Two of these join the rear and front cross tubes of a mowing deck, 200 a year. Both cross tubes are 20 mm square stainless; from the middle of the rear tube's front face, the front tube's rear face is 398 mm ahead and its middle 109 mm higher. Mowing heads, with the ends of their link pins, leave free 89.7 mm on one side of the member's centre line and 25.7 mm on the other. When someone lifts the deck by the front tube, each member carries 75 N there, and it lives in wet clippings.

The member bridges 398 mm and climbs 109, so it slopes at 15.3 degrees and is 413 mm long on its centre line. I use the same 20 mm square section as its neighbours, so the welds run along matching edges, and the same stainless 304, which welds to them and stands wet grass.

Lifting gives 75 N × 0.408 m = 30.6 N m at the rear weld. A 2 mm wall makes that about 40 MPa, and the front end moves a little over 1 mm. Half the tube's width is 10 mm, well inside the 25.7 mm on the tighter side.

It is sawn from stock tube. Both ends are mitred at the slope angle and are parallel, so one saw setting does both and the faces lie flat on the cross tubes.

The part in CadQuery (millimetres):

```python
"""Lengthwise member, drawn upright: the origin is the middle of its rear end, z runs along it to the front tube, and +x is its upper side."""

import math
import cadquery as cq

TUBE, TUBE_WALL, TUBE_R = 20, 2, 2.5
BAR_Y = -58
BAR_Z = 117
FRONT_BAR_Y = -476
FRONT_BAR_Z = 226


def tan(angle):
    return math.tan(math.radians(angle))


def saw(side, length, start=0, end=0):
    """A length of square tube along z, its ends mitred about y."""
    stock = cq.Workplane("XY").workplane(offset=-side)
    bore = side - 2 * TUBE_WALL
    outside = stock.rect(side, side).extrude(length + 2 * side).edges("|Z").fillet(TUBE_R)
    inside = stock.rect(bore, bore).extrude(length + 2 * side).edges("|Z").fillet(TUBE_R - TUBE_WALL)
    ends = (
        cq.Workplane("XZ")
        .polyline([
            (-side, -side * tan(start)),
            (side, side * tan(start)),
            (side, length + side * tan(end)),
            (-side, length - side * tan(end)),
        ])
        .close()
        .extrude(side, both=True)
    )
    return outside.cut(inside).intersect(ends)


MEMBER_RUN, MEMBER_RISE = BAR_Y - FRONT_BAR_Y - TUBE, FRONT_BAR_Z - BAR_Z
MEMBER_SLOPE = math.degrees(math.atan2(MEMBER_RISE, MEMBER_RUN))

result = saw(TUBE, math.hypot(MEMBER_RUN, MEMBER_RISE), MEMBER_SLOPE, MEMBER_SLOPE)
```
